A toy car's motor must be geared down 20:1 in one step, and the car must not roll when it is switched off. The worm sits on the motor's shaft. Distances run from the motor's front face.

- Motor shaft: 2 mm, ending at 9.4, with a straight knurl of at least 2.1 on its last 5 mm. A boss on the motor ends at 1.7.
- Wheel: nylon, 20 straight teeth of module 0.5, 20° pressure angle. Its axis crosses at 9.13, 7.5 from the shaft's axis. It needs a right-hand worm.
- Cover: room 6.6 across, closed at 12.1. The shaft can shift 0.8 endways.
- Speed up to 4,450 rpm. At stall, 2 mN m and up to 3.5 N along the shaft.
- 60,000 a year, pressed on to a fixed depth without a gauge.

Twenty teeth and 20:1 mean a single start. The wheel's pitch diameter is 10, so the 7.5 mm centres leave 5 for the worm, and 6 over the thread. Its lead angle is then 5.7°, flat enough to lock at any friction above about 0.1.

The piece is moulded in acetal, in a mould split along its axis with one core pin. The bore is 1.97 and blind, 6.6 deep: the shaft bottoms in it, which sets the depth, and the knurl keys it. Under the thread's root, 3.8 across, 0.9 mm of wall remains round the bore.

The worm runs from 2.8 to 10.8. That clears the motor's boss and leaves 1.3 to the cover, more than the shaft's 0.8 of shift. Beyond the wheel's axis the thread goes on for 1.7, where contact needs 0.5 / tan 20° = 1.4. The thread is 0.1 thinner than standard, because it runs askew in straight teeth.

The model, in build123d:

```python
"""Worm."""

from functools import cache
from math import asin, cos, pi, radians, tan
from build123d import *

TYRE_D = 27
REAR_Y = 134
AXLE_Z = TYRE_D / 2
MOTOR_SHAFT_D = 2
PRESS = 0.03
BORE_LEAD = 0.15
SHAFT_END = 9.4
MODULE = 0.5
PRESSURE = 20
SPREAD = 0.3
PINION_TEETH = 8
IDLER_TEETH = 32
WORM_D, WORM_LEAD, WORM_Y = 5, pi * MODULE, (107.5, 115.5)
CENTRES = MODULE * ((PINION_TEETH + IDLER_TEETH) / 2 + SPREAD)
CLUTCH_Z = 15.8
TRAIN_SLOPE = asin((CLUTCH_Z - AXLE_Z) / (2 * CENTRES))
CLUTCH_Y = REAR_Y - 2 * CENTRES * cos(TRAIN_SLOPE)
MOTOR_Y = 104.7


def polygon_on(plane, points, r=0):
    with BuildSketch(plane) as sketch:
        Polygon(*points, align=None)
        if r:
            fillet(sketch.vertices(), r)
    return sketch.sketch


def disc(x, y, z, d):
    with BuildSketch(Plane.XY.offset(z)) as sketch, Locations((x, y)):
        Circle(d / 2)
    return sketch.sketch


def across(points, y, r=0):
    """A polygon of (x, z) that faces -y."""
    return polygon_on(Plane.XZ.offset(-y), points, r)


def bore(d, z0, z1, blind=False):
    """A bore with a lead-in at each open end, to be cut from a hub."""
    r = d / 2
    end = [(r, z1)] if blind else [(r, z1 - BORE_LEAD), (r + BORE_LEAD, z1)]
    with BuildPart() as part:
        revolve(across([(0, z0), (r + BORE_LEAD, z0), (r, z0 + BORE_LEAD), *end, (0, z1)], 0), Axis.Z)
    return part.part


@cache
def make_worm():
    """Single start, right hand. The thread is thinned, as it runs in straight teeth. The motor's shaft bottoms in its bore.

    z runs away from the motor; z = 0 is the worm's near end, 2.8 from the motor's front face.
    """
    length, tip, root = WORM_Y[1] - WORM_Y[0], WORM_D / 2 + MODULE, WORM_D / 2 - 1.2 * MODULE
    half = lambda r: WORM_LEAD / 4 + 0.05 + (r - WORM_D / 2) * tan(radians(PRESSURE))
    first = (CLUTCH_Y - WORM_Y[0]) % WORM_LEAD - 1.5 * WORM_LEAD
    groove = across([(root, -half(root)), (tip + 0.1, -half(tip + 0.1)), (tip + 0.1, half(tip + 0.1)), (root, half(root))], 0)
    with BuildPart() as turn:
        sweep(groove, Edge.make_helix(WORM_LEAD, WORM_LEAD, WORM_D / 2), is_frenet=True)
    with BuildPart() as part:
        extrude(disc(0, 0, 0, 2 * tip), length)
        for k in range(int((length - first) / WORM_LEAD) + 2):
            add(Pos(0, 0, first + k * WORM_LEAD) * turn.part, mode=Mode.SUBTRACT)
        add(bore(MOTOR_SHAFT_D - PRESS, 0, MOTOR_Y + SHAFT_END - WORM_Y[0], blind=True), mode=Mode.SUBTRACT)
    return part.part


result = make_worm()
```
